A pavement robot's front bumper slides back 12 mm when touched; this piece must make its right end sense too. x runs right from the centre plane, y rearward, z up from the floor. It hangs on the bumper beam: front face y -191, z 196 to 246, end x 285, with M6 screws from behind at x 205, z 236 and x 242, z 216. The middle cover ends at x 189.5, z 72 to 337; its face is an arc of radius 1,350 through y -228. The 300 x 70 tyre, centred on x 270, y -25, z 150, must go on with this piece in place. Fixed neighbours: frame, to x 211.5 from y -167 back; drive plate, to x 218 and up to z 333; skirt, inner face x 321, with a screw head inside it at y -130, z 280, and a 14 mm stay from it to the drive plate at y -98, z 299; fairing, to x 333, front y -168; deck's wide part, from y -32. Expect 60 N at the outer end at creep speed, rain and grit. Two a year.

To sense at the corner, the face must reach past everything fixed. It carries on along the cover's arc as a 4 mm ear out to x 335, 2 mm beyond the fairing. At full stroke the ear's back still clears the fairing by 2 mm.

From x 205 to the side, the lower face is doubled to 6 mm. A 60 N push about 50 mm beyond the beam's end makes 3,000 N mm; over a section about 150 mm high and 6 mm thick that is 3.3 MPa. Three ribs bear on the beam, and two bosses take M6 heat-set inserts.

The side wall stands at x 315, 6 mm inside the skirt, because this piece moves and the skirt doesn't. It is cut open round the tyre so that the wheel can pass. The rear edge, at y -46, stops 2 mm short of the deck at full stroke.

Curved shell, ribs and bosses come out as one print in PA12, with 3 mm walls, and no mould to pay for. It is painted black.

CAD program (FreeCAD, mm):

```python
"""Right fender. Here x runs left from the centre plane: the piece is drawn as the left fender, then mirrored to negative x."""

import math
import FreeCAD as App
import Part
from FreeCAD import Vector

LEFT = Vector(1, 0, 0)
BACK = Vector(0, 1, 0)
INSERT_HOLE, INSERT_L = 8, 10  # heat-set insert M6
WALL = 3  # of the shell and its ribs
DECK_Z = 340
NOSE_Y, NOSE_R = -228, 1350  # the bumper's arc in plan
BUMPER_X = 189.5
BUMPER_Z = (72, 337)
BUMPER_EDGE_R = 9
FENDER_X, FENDER_STEP_X = 321, 252
FENDER_GAP, FENDER_END_Y, FENDER_LIP = 6, -46, 10  # the fenders move with the bumper, inside the skirts; their lips pass over the stays and the skirts' screws
FENDER_LINE = [(-235, 246, 0), (-186, 256, 14), (-152, 298, 120), (-100, 334, 130), (-33, DECK_Z, 0)]  # y, z, corner radius
FENDER_GROOVE, FENDER_EDGE_R, FENDER_CUT = (-150, 299), 6, (245, 135)  # the lower edge climbs from this x to this z
EAR_X, EAR_T, EAR_TOP, EAR_R = 335, 4, 250, 12  # a fender's face runs on, ahead of skirt and fairing and 2 past them, so that the corner senses
BIG = 30
FRAME_X = 195
FRAME_Y = (-167, 613)
SPLASH_T = 1.5
WHEEL_R = 150
PLATE_X = FRAME_X + BIG / 2
PLATE_T = 8
PLATE_TOP = 333
BEAM_Y = -191
BUMPER_TRAVEL = 12
FENDER_INSERTS = [(205, 236), (242, 216)]
FENDER_RIB_X = 280


def block(x0, x1, y0, y1, z0, z1):
    return Part.makeBox(x1 - x0, y1 - y0, z1 - z0, Vector(x0, y0, z0))


def outline(corners):
    """A face from its corners (u, v) or (u, v, radius); two radii that would overlap share their side."""
    points = [Vector(c[0], c[1], 0) for c in corners]
    sides = [b - a for a, b in zip(points, points[1:] + points[:1])]
    ways = [Vector(side).normalize() for side in sides]
    turns = [sides[i - 1].getAngle(side) for i, side in enumerate(sides)]
    asked = [(c[2] if c[2:] else 0) * math.tan(turn / 2) for c, turn in zip(corners, turns)]
    room = [min(1, (side.Length - 0.5) / (a + b)) if a + b else 1 for side, a, b in zip(sides, asked, asked[1:] + asked[:1])]
    legs = [leg * min(room[i - 1], room[i]) for i, leg in enumerate(asked)]
    enter = [p - ways[i - 1] * legs[i] for i, p in enumerate(points)]
    leave = [p + ways[i] * legs[i] for i, p in enumerate(points)]
    edges = []
    for i, leg in enumerate(legs):
        edges.append(Part.LineSegment(leave[i - 1], enter[i]).toShape())
        if leg > 1e-6:
            inward = (ways[i] - ways[i - 1]).normalize()
            middle = points[i] + inward * (leg * math.tan(turns[i] / 4))
            edges.append(Part.Arc(enter[i], middle, leave[i]).toShape())
    return Part.Face(Part.Wire(edges))


def across_x(face, x0, x1):
    """A face in y and z, drawn from x0 to x1."""
    face = face.rotated(Vector(0, 0, 0), Vector(1, 1, 1), 120).translated(Vector(x0, 0, 0))
    return face.extrude(Vector(x1 - x0, 0, 0))


def across_y(face, y0, y1):
    """A face in x and z, drawn from y0 to y1."""
    face = face.rotated(Vector(0, 0, 0), Vector(1, 0, 0), 90).translated(Vector(0, y0, 0))
    return face.extrude(Vector(0, y1 - y0, 0))


def nose_body(inset, height):
    """All that lies behind the bumper's arc, as far as the fenders' end."""
    z = BUMPER_Z[0] - inset
    end = FENDER_LINE[-1][0] + inset
    disc = Part.makeCylinder(NOSE_R - inset, height, Vector(0, NOSE_Y + NOSE_R, z))
    return disc.common(block(-350, 350, end - 300, end, z, z + height))


def base_body(inset=0):
    """The blunt front of the base, from which the bumper and the fenders are cut."""
    low, high = BUMPER_Z
    body = nose_body(inset, high - low)
    edges = [e for e in body.Edges if isinstance(e.Curve, Part.Circle) and e.CenterOfMass.z > high - inset - 0.01]
    return body.makeFillet(BUMPER_EDGE_R - inset, edges)


def insert_bosses(points):
    """Bosses that bear on the bumper's beam, for the screws that come through it from behind."""
    bosses = []
    for x, z in points:
        place = Vector(x, BEAM_Y, z)
        boss = Part.makeCylinder(INSERT_HOLE, 50, place, Vector(0, -1, 0))
        bosses.append(boss.rotated(place, BACK, 90))  # the seam lies within the rib
    return bosses


def fender_arch(inset=0):
    """The fender's curve over the wheel, in y and z."""
    arch = outline([*FENDER_LINE, (0, DECK_Z), (0, 0), (FENDER_LINE[0][0], 0)])
    return arch.makeOffset2D(-inset) if inset else arch


def fender_body(inset=0):
    """The left fender as one solid: high beside the bumper, and curved over the wheel outside the step."""
    inner = BUMPER_X + 1 + inset
    outer = FENDER_X - FENDER_GAP - inset
    low = across_x(fender_arch(inset), FENDER_STEP_X - 10, outer)
    edges = [e for e in low.Edges if e.CenterOfMass.x > outer - 0.01 and e.BoundBox.ZMin > WHEEL_R]
    low = low.makeFillet(FENDER_EDGE_R - inset, edges)
    low = low.common(nose_body(inset, 300))
    step = across_y(outline([(inner, 0), (FENDER_STEP_X - inset, 0), (FENDER_STEP_X - inset, BUMPER_Z[1] + 0.5 - inset, 10 - inset), (inner, BUMPER_Z[1] + 0.5 - inset)]), -300, 10)
    step = step.common(base_body(inset))
    return step.fuse(low)


def nose_wall(thickness, face):
    """So much of a wall along the bumper's arc as lies behind a face in x and z."""
    centre = Vector(0, NOSE_Y + NOSE_R, 0)
    wall = Part.makeCylinder(NOSE_R, DECK_Z, centre).cut(Part.makeCylinder(NOSE_R - thickness, DECK_Z, centre))
    return wall.common(across_y(face, -300, 0))


def make_left_fender():
    """It hangs on the bumper's beam, and its ear is the robot's corner, so that the whole front senses."""
    (low, high), side = BUMPER_Z, FENDER_X - FENDER_GAP

    room = fender_body(WALL)
    for x in (*[x for x, _ in FENDER_INSERTS], FENDER_RIB_X):  # ribs that bear on the beam
        room = room.cut(block(x - WALL / 2, x + WALL / 2, -300, BEAM_Y, 0, 400))
    for boss in insert_bosses(FENDER_INSERTS):
        room = room.cut(boss)

    # the wheel goes on through here
    opening = across_x(fender_arch(FENDER_LIP), side - 2 * WALL, EAR_X)
    opening = opening.common(block(0, EAR_X, BEAM_Y + FENDER_LIP, 0, 0, 400))

    ear = nose_wall(EAR_T, outline([(side - WALL, low), (EAR_X, low), (EAR_X, EAR_TOP, EAR_R), (side - WALL, EAR_TOP)]))
    uprights = [e for e in ear.Edges if e.CenterOfMass.x > EAR_X - 0.01 and e.BoundBox.ZLength > 100]
    ear = ear.makeFillet(EAR_T / 2, [min(uprights, key=lambda e: e.CenterOfMass.y)])
    ear = ear.fuse(nose_wall(2 * WALL, outline([(FENDER_INSERTS[0][0], low), (side, low), (side, EAR_TOP - WALL), (FENDER_INSERTS[0][0], EAR_TOP - WALL)])))  # the face is doubled from the beam to the ear

    fender = fender_body().cut(room).cut(opening).fuse(ear)
    fender = fender.cut(block(0, 400, FENDER_END_Y, 0, 0, 400))
    fender = fender.cut(block(0, FRAME_X, BEAM_Y, 0, 0, high - WALL + 0.5))  # clears the beam
    fender = fender.cut(block(0, PLATE_X + SPLASH_T + 1, FRAME_Y[0] - BUMPER_TRAVEL - 3, 0, 0, 400))  # clears the frame
    fender = fender.cut(block(0, PLATE_X + PLATE_T + 4, FRAME_Y[0] - BUMPER_TRAVEL - 3, 0, 0, PLATE_TOP + 2))  # clears the drive plate
    fender = fender.cut(across_y(outline([(FENDER_CUT[0], low - 1), (EAR_X + 1, low - 1), (EAR_X + 1, FENDER_CUT[1])]), -300, 0))
    fender = fender.cut(Part.makeCylinder(2.5, 80, Vector(FENDER_STEP_X, *FENDER_GROOVE), LEFT))
    for x, z in FENDER_INSERTS:
        fender = fender.cut(Part.makeCylinder(INSERT_HOLE / 2, INSERT_L + 2, Vector(x, BEAM_Y, z), Vector(0, -1, 0)))
    return fender.removeSplitter()


part = make_left_fender()

result = part.mirror(Vector(0, 0, 0), LEFT)
Part.show(result)
```
